- Purpose: in a robot's elbow, keep four 2.2 mm leads that wind round the joint shaft away from the worm gear beside them.
- Datum: joint axis and mid-plane of the arm; depths run from the mid-plane.
- Worm wheel: side face at 12 mm depth, 37 mm radius, turning.
- Seat in the arm: a 73 mm round recess with its floor at 13.5 mm. Inside 67 mm diameter the floor opens into the leads' space, which ends at 16.5 mm.
- Shaft collar: 46 mm diameter, turning.
- Worm: 34 mm outside diameter, its axis in the mid-plane, 47 mm from the joint axis.
- The leads leave through a way 21 mm wide, parallel to the worm. It is open to the gear from the mid-plane down, and must be shut there beyond the wheel.
- Greasy; only the leads press on it. 80 a year.

There is little depth to spare, so the guard is 1 mm sheet. It lies between 12.5 and 13.5 mm, which leaves 0.5 mm to the wheel and 3 mm for the 2.2 mm leads.

The disc is 72.4 mm across and drops into the 73 mm recess. Its rim covers a ring of floor 2.7 mm wide and is glued to it before any grease goes in, because the leads would otherwise push the guard against the wheel. Its 47.5 mm hole clears the turning collar by 0.75 mm all round. At 12.5 mm depth the worm's outside comes within 35.5 mm of the joint axis, where a full disc of 36.2 mm radius would touch it. A flat at 34.5 mm leaves 1 mm.

A tongue 20.4 mm wide runs along the leads' way. Its end folds up 47 mm from the axis, well beyond the wheel, and reaches to 0.5 mm from the mid-plane. That shuts the gear chamber while the leads pass underneath.

5052 takes the bend with an inside radius of one thickness. The blank is laser-cut, folded once and tumbled, because the leads rub against its edges.

The part in OpenSCAD (millimetres):

```openscad
// Elbow guard.

$fn = 192;

GUARD_X = 12.5;
SHAFT_COLLAR = 46;
GUARD_R = 36.5;
LOOP_R = 33.5;

// half the width of the leads' way out of the gear chamber, and its reach
GUARD_WAY = [10.5, 47];
GUARD_T = 1;
GUARD_FLANGE = 13;

half = GUARD_WAY[0];
reach = GUARD_WAY[1];
t = GUARD_T;
back = -GUARD_X - GUARD_T;

// A cylinder along x, from a to b.
module rod(d, a, b) {
    translate([a, 0, 0])
        rotate([0, 90, 0])
            cylinder(d = d, h = b - a);
}

function arc(centre, r, angles) =
    [for (a = angles) centre + r * [cos(a), sin(a)]];

// The strip along the disc and its flange, bent around one centre.
module flange_profile() {
    bend = [back + 2 * t, -reach + 2 * t];
    polygon(concat(
        [[back, 0]],
        arc(bend, 2 * t, [180 : 3.75 : 270]),
        [[back + GUARD_FLANGE, -reach], [back + GUARD_FLANGE, -reach + t]],
        arc(bend, t, [270 : -3.75 : 180]),
        [[-GUARD_X, 0]]
    ));
}

// Parts the leads from wheel and worm; its flange shuts the gear chamber
// where they leave it along y. The worm lies toward -z.
module elbow_guard() {
    difference() {
        union() {
            rod(2 * GUARD_R - 0.6, back, -GUARD_X);
            translate([0, 0, 0.3 - half])
                linear_extrude(height = 2 * (half - 0.3))
                    flange_profile();
        }
        translate([-20, -30, -40])
            cube([20, 60, 40 - LOOP_R - 1]);
        rod(SHAFT_COLLAR + 1.5, -20, 0);
    }
}

elbow_guard();
```
